A toy robot for children from three carries two AAA cells side by side across its back. This part closes their bay.

Datum: the back's outer face, midway between the cells and on the toy's middle.
- Recess: 51.4 mm wide, from 12.3 below to 11 above, 1.3 deep. Two lobes, 7.8 wide and centred 15.5 each side, run down to 19 below.
- In each lobe, 15.5 below, a round pocket 6.6 across and 3.7 deep leads to a hole for a 2 mm tapping screw with a 3.8 mm head.
- Above the recess, two pockets 8.6 wide, centred 17 each side, reach under the 1.3 mm wall to 12.7 above.
- Cell axes: 5.4 above and below, 7.1 deep; cells 10.3 across.
- It opens only with a tool, and the screws stay in it. Washers 5 × 0.5 mm are available.
- It keeps the cells in when dropped.
- 100,000 a year.

The back offers two pockets above and two screw holes below, so I hold the door near all four corners: tongues at the top, screws at the bottom.

It is moulded in ABS, a 1.3 mm plate flush with the back and 0.3 mm clear all round. The tongues are 8 mm wide and 1.2 thick, and reach 1.1 mm under the wall. A 0.4 mm lead-in lets them tilt in. They end 0.6 short of their pockets, which leaves room for the gate's vestige on one tip.

Each screw passes through a 6.2 mm boss. The head sinks 1.9 mm and bears on 1.3 mm of plastic. A washer gripping the thread below the boss keeps the screw in the door; boss and washer together fill the 3.7 mm pocket.

A rib 1.2 mm wide and 3 deep runs between the cells and stiffens the plate, with 0.4 mm radii at its root. Three shallow grooves mark the outside.

The model, in FreeCAD:

```python
"""Battery door. Held near all four corners: two tongues hook under the back wall, and two screws, which retaining washers keep in the door.
A rib runs between the cells. The tongues have a lead-in, and end clear of their pockets, since one bears the gate.
The brief's datum lies at (0, BACK_Y, BAY_Z); +y points out of the toy's back, and +z up."""

import FreeCAD as App
import Part
from FreeCAD import Vector
from math import atan2, copysign, cos, degrees, radians, sin, tan

WALL = 1.3
ROOT = 0.4
GATE_ROOM = 0.6  # left free in front of a gate's vestige
CLEAR = 2.3
BACK_Y = 21
BAY_Z = 135.5
DOOR_SCREWS, DOOR_TONGUES = [(15.5, 120), (-15.5, 120)], (-17, 17)
DOOR_SEAT = BACK_Y - 1.9
DOOR_FOOT = BACK_Y - 3.2


def both(half):
    """A symmetric outline from its right half."""
    return half + [(-x, z, r) for x, z, r in reversed(half)]


def oblong(u0, u1, v0, v1, r=0):
    return [(u0, v0, r), (u1, v0, r), (u1, v1, r), (u0, v1, r)]


def polar(r, angle, about=(0, 0)):
    return about[0] + r * cos(radians(angle)), about[1] + r * sin(radians(angle))


def bearing(a, b):
    return degrees(atan2(b[1] - a[1], b[0] - a[0]))


def outline(points, y, grow=0):
    """A closed wire at y through anticlockwise points (x, z, corner radius), grown outward."""
    corners, edges = [], []
    for before, here, after in zip(points[-1:] + points[:-1], points, points[1:] + points[:1]):
        way = bearing(before, here)
        turn = (bearing(here, after) - way + 180) % 360 - 180
        tip = polar(grow / cos(radians(turn / 2)), way - 90 + turn / 2, here)
        r = max(here[2] + grow * copysign(1, turn), 0.1) if here[2] else 0
        run = r * tan(radians(abs(turn) / 2))
        inset = copysign(r / cos(radians(turn / 2)) - r, turn)  # from the tip to the middle of the arc
        corners.append([Vector(x, y, z) for x, z in (polar(-run, way, tip),
                                                     polar(inset, way + 90 + turn / 2, tip),
                                                     polar(run, way + turn, tip))])
    for (start, middle, end), following in zip(corners, corners[1:] + corners[:1]):
        if (end - start).Length > 1e-6:
            edges.append(Part.Arc(start, middle, end).toShape())
        edges.append(Part.makeLine(end, following[0]))
    return Part.Wire(edges)


def prism(points, a, b, draft=0):
    """An outline drawn out along y from a to b, leaning in by draft."""
    base = outline(points, a)
    if not draft:
        return Part.Face(base).extrude(Vector(0, b - a, 0))
    return Part.makeLoft([base, outline(points, b, -abs(b - a) * tan(radians(draft)))], True, True)


def peg(at, d, a, b, draft=0):
    """A round of diameter d at a that runs along y to b, leaning in by draft."""
    base, way, length = Vector(at[0], a, at[1]), Vector(0, b - a, 0), abs(b - a)
    if not draft:
        return Part.makeCylinder(d / 2, length, base, way)
    return Part.makeCone(d / 2, d / 2 - length * tan(radians(draft)), length, base, way)


DOOR_HOOK_Z = 148.2  # the top of the pockets that the door's tongues hook into


def door_outline():
    x, z = DOOR_SCREWS[0]
    return both([(x - 3.6, 123.5, 0.5), (x - 3.6, z - 3.2, 2.5), (x + 3.6, z - 3.2, 2.5), (x + 3.6, 123.5, 0.5), (25.4, 123.5, 1),
                 (25.4, 146.2, 1)])


def door_recesses():
    return [peg(at, 4.1, DOOR_SEAT, BACK_Y + 1) for at in DOOR_SCREWS]


TONGUE_LEAD_IN = 0.4


def tongue_lead_in(reach=1):
    """What the lead-in takes off both tongues, and the room for reach beyond their tips."""
    face, tip = BACK_Y - WALL, DOOR_HOOK_Z - GATE_ROOM - 0.05
    low = face - TONGUE_LEAD_IN
    points = [(face + 0.1, tip - TONGUE_LEAD_IN - 0.1), (low, tip), (low, tip + reach), (face + 0.1, tip + reach)]
    profile = Part.makePolygon([Vector(-50, y, z) for y, z in points + points[:1]])
    return Part.Face(profile).extrude(Vector(100, 0, 0))


inner, tip = BACK_Y - WALL, DOOR_HOOK_Z - GATE_ROOM
door = prism(door_outline(), inner, BACK_Y, 4)
pegs = [peg(at, 6.2, inner + 0.5, DOOR_FOOT, 2) for at in DOOR_SCREWS]
tongues = [prism(oblong(x - 4, x + 4, 144.6, tip, 0.5), inner, inner - 1.2, 2) for x in DOOR_TONGUES]
door = door.multiFuse(pegs + tongues).removeSplitter()
door = door.cut(tongue_lead_in())

rib = prism(oblong(-22, 22, BAY_Z - 0.6, BAY_Z + 0.6), inner + 0.5, inner - 3, 2)
door = door.fuse(rib).removeSplitter()
rib_root = [e for e in door.Edges
            if abs(e.CenterOfMass.y - inner) < 0.01 and abs(e.CenterOfMass.z - BAY_Z) < 1 and abs(e.CenterOfMass.x) < 23]
door = door.makeFillet(ROOT, rib_root)

for hole in door_recesses() + [peg(at, CLEAR, 16, BACK_Y) for at in DOOR_SCREWS]:
    door = door.cut(hole)
for z in (126, 128, 130):
    door = door.cut(prism(oblong(-6, 6, z, z + 1, 0.4), BACK_Y - 0.3, BACK_Y + 1))

result = door
Part.show(result)
```
